- Receives a toy's 2.4 GHz radio link, to at least 40 m.
- Soldered into a 0.7 mm hole in a 1 mm circuit board, 2.2 mm from the board's front edge. Datum: this hole, at the board's upper face; y forward, x to the right.
- Under the board there are 3 mm of free height.
- Room, inside a closed plastic hull: 8 mm above the datum and 16 mm forward. Plugs stand on the board from x = 10 to the right and from x = -3 to the left.
- It has to keep its shape by itself through hard landings.
- 100,000 a year.

A quarter wave at 2.4 GHz is 300 / 2.4 / 4 = 31 mm, far more than the 8 mm of height. So the wire goes up 5 mm, forward 14 mm, which takes it 11.8 mm past the board's edge, and then 14 mm to the right. Two bends of 2 mm radius shorten the path to 31.3 mm above the board.

Going forward first takes most of the length away from the plugs and the board's copper. The plastic hull lets the signal through.

The wire is copper, 0.6 mm thick: it slips into the 0.7 mm hole and is stiff enough to stand without a support. Tinning lets it solder at once. A tail of 2 mm passes through the board and leaves 1 mm for the joint underneath. It is cut and bent twice, so it needs no tool of its own beyond a simple bending jig.

CAD program (CadQuery, mm):

```python
"""Aerial. A quarter wave at 2.4 GHz; its origin is where it enters the board's upper face."""

import cadquery as cq

AERIAL_D, AERIAL_LEGS, AERIAL_BEND, AERIAL_TAIL = 0.6, (5, 14, 14), 2, 2

rise, ahead, across = AERIAL_LEGS

foot = cq.Vector(0, 0, -AERIAL_TAIL)
bend_1 = cq.Vector(0, 0, rise - AERIAL_BEND), cq.Vector(0, AERIAL_BEND, rise)
bend_2 = cq.Vector(0, ahead - AERIAL_BEND, rise), cq.Vector(AERIAL_BEND, ahead, rise)
tip = cq.Vector(across, ahead, rise)

way = cq.Wire.assembleEdges(
    [
        cq.Edge.makeLine(foot, bend_1[0]),
        cq.Edge.makeTangentArc(bend_1[0], cq.Vector(0, 0, 1), bend_1[1]),
        cq.Edge.makeLine(bend_1[1], bend_2[0]),
        cq.Edge.makeTangentArc(bend_2[0], cq.Vector(0, 1, 0), bend_2[1]),
        cq.Edge.makeLine(bend_2[1], tip),
    ]
)

result = cq.Workplane("XY", origin=(0, 0, -AERIAL_TAIL)).circle(AERIAL_D / 2).sweep(way)
```
